This part holds the cylinder and jaw pivots of a small air gripper on a robot arm. Stations are in mm from its rear face, along the axis.

- Clamp: 20 bore, at least 20 wide, 8 kN, anywhere on the first 35.
- Air: 6 bar, from a male G1/8 fitting sealing on the rear face. An empty stroke should take about 0.02 s.
- Piston: 16 bore. It rests at station 11.5; its front guide ring reaches 44.8. Its seal, 16.24 across when free, enters from the front.
- Two jaws, 12 wide, turn on 4 m6 × 22 dowels at station 74, 7.5 either side of the axis, with 270 N on each. Their tails and rollers sweep back to 49.5 and out past the sides.
- A third such dowel crosses the axis at 69.
- A disc, 19.8 × 1.8, centred at 76.5, covers the dowels. An M3 × 5 countersunk screw holds it.
- A hand punch must remove the dowels.
- Thickness: 30 at most.
- Quantity: 1,000 a year.

The clamp sits right over the cylinder, so the wall there sets the material. With 2 mm of wall, 8 kN over 20 mm gives 222 MPa at the bore; 6061-T6 yields at about 275. I turn and bore the part from bar in one piece, then mill the 25 mm square head and the fork, and anodise it.

The bore is cut from the front, which leaves a solid floor with a 0.9 mm throttle. Ahead of the bore the mouth opens to 16.8 mm, and to 18 mm at the slot's root, so the seal's lip touches no edge on its way in. A 20° lead then closes it down to 16.

The fork slot is 12.2 mm wide, 0.2 over the jaws. Each dowel hole is reamed in line in both cheeks and ends on a step in the far one, with a 2.5 mm hole behind it for the punch. The disc's recess is 1.3 mm deep, so 0.5 mm stands proud.

CAD program (CadQuery, mm):

```python
"""Body. Shank, cylinder and fork in one piece. Origin: the middle of the rear face."""

import math
import cadquery as cq

BREAK = 0.3  # edge breaks and small lead-ins
DRILL_POINT = 118
SHANK_D = 20  # fits the 20 mm split clamps of end-of-arm tooling: 20 wide or more, drawn up with 8 kN at most
SHANK_L = 43
SHANK_CHAMFER = 1
HEAD = 25  # square, on a 45 degree shoulder
HEAD_EDGE_R = 1.5
BODY_L = 89
NOSE_S = BODY_L - HEAD / 2  # centre of the round nose and of the cover disc
SLOT_W = 12.2  # leaves the plated jaws 0.1 of play at the least
WINDOW_W = 13  # the slot is wider at its root, where the roller pins pass
WINDOW_FROM_S, WINDOW_TO_S = 53.5, 58  # centres of the window's ends
RECESS_D = 20
RECESS_DEPTH = 1.3
PORT_D = 9.728
PORT_CORE_D = 8.8
PORT_MOUTH_D = 10
PORT_THREAD_L = 8
PORT_CORE_L = 9.5
PASSAGE_D, PASSAGE_S = 3.3, 9.6
ORIFICE_D, ORIFICE_S = 1.5, 10.4
THROTTLE_D = 0.9  # an empty stroke takes 0.02 s and ends at 1.5 m/s
BORE_D = 16  # H7
BORE_CORE_D = 15.5  # left below the reamer
FLOOR_S = 11.5  # the piston's rear stop
REAMER_SHORT = 0.6  # a reamer stops this far above the drilled depth
REAMED_S = FLOOR_S + REAMER_SHORT
MOUTH_D = 16.8  # hollows both cheeks; wider than the bore, so that the seal's free lip clears the slot's edges
UNDERBORE_D, UNDERBORE_S = 18, 54  # keeps the window's root away from the lip
LEAD_S, LEAD_ANGLE = 45, 20  # the lead-in for seal and guide rings runs from the underbore down to here
PIVOT_X = 7.5
PIVOT_S = 74
PIVOT_PIN_D, PIVOT_PIN_L = 4, 22
PIVOT_END_PLAY = 0.3  # under the disc; with the pin's lead it takes up the tolerance of its length
PIVOT_SEAT_Z = HEAD / 2 - RECESS_DEPTH - PIVOT_END_PLAY - PIVOT_PIN_L
PIVOT_CORE_D = 3.8  # left below the reamer
PIVOT_CORE_Z = PIVOT_SEAT_Z - REAMER_SHORT
PIVOT_LEAD_D = PIVOT_PIN_D + 2 * BREAK  # lead-in, sunk with a drill's point
KNOCK_OUT_D = 2.5  # a punch drives the pin out to change a jaw
STOP_S = 69
PIN_PLACES = [(-PIVOT_X, -PIVOT_S), (PIVOT_X, -PIVOT_S), (0, -STOP_S)]
SCREW_D = 3
SCREW_L = 5  # right through the cheek
SCREW_MOUTH_D = 3.2  # keeps the head off the cheek, so that it clamps the disc


def tan(degrees):
    return math.tan(math.radians(degrees))


def point_length(d):
    """How far a twist drill's point runs on past its full diameter."""
    return d / 2 / tan(DRILL_POINT / 2)


MOUTH = [
    (MOUTH_D / 2 + BREAK, BODY_L),
    (MOUTH_D / 2, BODY_L - BREAK),
    (MOUTH_D / 2, UNDERBORE_S + (UNDERBORE_D - MOUTH_D) / 2 / tan(LEAD_ANGLE)),
    (UNDERBORE_D / 2, UNDERBORE_S),
    (UNDERBORE_D / 2, LEAD_S + (UNDERBORE_D - BORE_D) / 2 / tan(LEAD_ANGLE)),
    (BORE_D / 2, LEAD_S),
]


def drilled(d, depth):
    """The room that a twist drill leaves below z = 0."""
    return (
        cq.Workplane("XZ")
        .polyline([(0, 0), (0, -depth - point_length(d)), (d / 2, -depth), (d / 2, 0)])
        .close()
        .revolve(360, (0, 0), (0, 1))
    )


# Square head with a round nose
body = (
    cq.Workplane("XY")
    .moveTo(-HEAD / 2, -NOSE_S)
    .lineTo(-HEAD / 2, -SHANK_L)
    .lineTo(HEAD / 2, -SHANK_L)
    .lineTo(HEAD / 2, -NOSE_S)
    .threePointArc((0, -BODY_L), (-HEAD / 2, -NOSE_S))
    .close()
    .extrude(HEAD / 2, both=True)
    .faces("|Z")
    .edges("not >Y")
    .fillet(HEAD_EDGE_R)
)

# Shoulder cone and shank
shoulder = (
    cq.Workplane("XY")
    .polyline(
        [
            (0, -SHANK_L),
            (0, -BODY_L - 1),
            (HEAD, -BODY_L - 1),
            (HEAD, -SHANK_L - HEAD + SHANK_D / 2),
            (SHANK_D / 2, -SHANK_L),
        ]
    )
    .close()
    .revolve(360, (0, 0), (0, 1))
)
shank = cq.Workplane("XZ").circle(SHANK_D / 2).extrude(SHANK_L).faces(">Y").edges().chamfer(SHANK_CHAMFER)
body = body.intersect(shoulder).union(shank)

# Port, passage, throttle, cylinder and mouth
bore = (
    cq.Workplane("XY")
    .polyline(
        [
            (0, 0),
            (0, -BODY_L),
            *[(radius, -station) for radius, station in MOUTH],
            (BORE_D / 2, -REAMED_S),
            (BORE_CORE_D / 2, -REAMED_S),
            (BORE_CORE_D / 2, -FLOOR_S),
            (THROTTLE_D / 2, -FLOOR_S),
            (THROTTLE_D / 2, -ORIFICE_S - point_length(ORIFICE_D - THROTTLE_D)),
            (ORIFICE_D / 2, -ORIFICE_S),
            (ORIFICE_D / 2, -PASSAGE_S - point_length(PASSAGE_D - ORIFICE_D)),
            (PASSAGE_D / 2, -PASSAGE_S),
            (PASSAGE_D / 2, -PORT_CORE_L),
            (PORT_CORE_D / 2, -PORT_CORE_L),
            (PORT_CORE_D / 2, -PORT_THREAD_L),
            (PORT_D / 2, -PORT_THREAD_L),
            (PORT_D / 2, (PORT_D - PORT_MOUTH_D) / 2),
            (PORT_MOUTH_D / 2, 0),
        ]
    )
    .close()
    .revolve(360, (0, 0), (0, 1))
)
body = body.cut(bore)

# Fork slot and its window
WINDOW_L = WINDOW_TO_S - WINDOW_FROM_S
WINDOW_Y = -(WINDOW_FROM_S + WINDOW_TO_S) / 2
SLOT_L = BODY_L - WINDOW_FROM_S
SLOT_Y = -WINDOW_TO_S - SLOT_L / 2
window = cq.Workplane("YZ").center(WINDOW_Y, 0).slot2D(WINDOW_L + WINDOW_W, WINDOW_W).extrude(HEAD, both=True)
slot = cq.Workplane("YZ").center(SLOT_Y, 0).rect(SLOT_L, SLOT_W).extrude(HEAD, both=True)
body = body.cut(window.union(slot))

# Lead-in for the jaws on both flanks
for side in (-1, 1):
    flank = cq.Plane(origin=(side * HEAD / 2, 0, 0), xDir=(0, 1, 0), normal=(-side, 0, 0))
    window_lead = (
        cq.Workplane(flank)
        .center(WINDOW_Y, 0)
        .slot2D(WINDOW_L + WINDOW_W + 2 * BREAK, WINDOW_W + 2 * BREAK)
        .extrude(3 * BREAK, taper=45)
    )
    slot_lead = (
        cq.Workplane(flank)
        .center(SLOT_Y, 0)
        .rect(SLOT_L, SLOT_W + 2 * BREAK)
        .extrude(3 * BREAK, taper=45)
    )
    body = body.cut(window_lead).cut(slot_lead)

# Recess for the cover disc, and the M3 hole in its floor
body = (
    body.faces(">Z")
    .workplane(origin=(0, -NOSE_S, HEAD / 2))
    .hole(RECESS_D, RECESS_DEPTH)
    .faces(">Z")
    .edges(cq.selectors.RadiusNthSelector(0))
    .chamfer(BREAK)
)
body = (
    body.faces(">Z")
    .workplane(offset=-RECESS_DEPTH, origin=(0, -NOSE_S, HEAD / 2))
    .cskHole(SCREW_D, SCREW_MOUTH_D, 90, SCREW_L)
)

# Holes for the pivot pins and the stop pin, in line through both cheeks
for x, y in PIN_PLACES:
    body = body.cut(drilled(PIVOT_LEAD_D, RECESS_DEPTH).translate((x, y, HEAD / 2)))
    body = body.cut(drilled(PIVOT_CORE_D, HEAD / 2 - PIVOT_CORE_Z).translate((x, y, HEAD / 2)))
body = (
    body.faces(">Z")
    .workplane(origin=(0, 0, HEAD / 2))
    .pushPoints(PIN_PLACES)
    .hole(PIVOT_PIN_D, HEAD / 2 - PIVOT_SEAT_Z)
)
body = (
    body.faces(">Z")
    .workplane(origin=(0, 0, HEAD / 2))
    .pushPoints(PIN_PLACES)
    .hole(KNOCK_OUT_D)
)

result = body
```
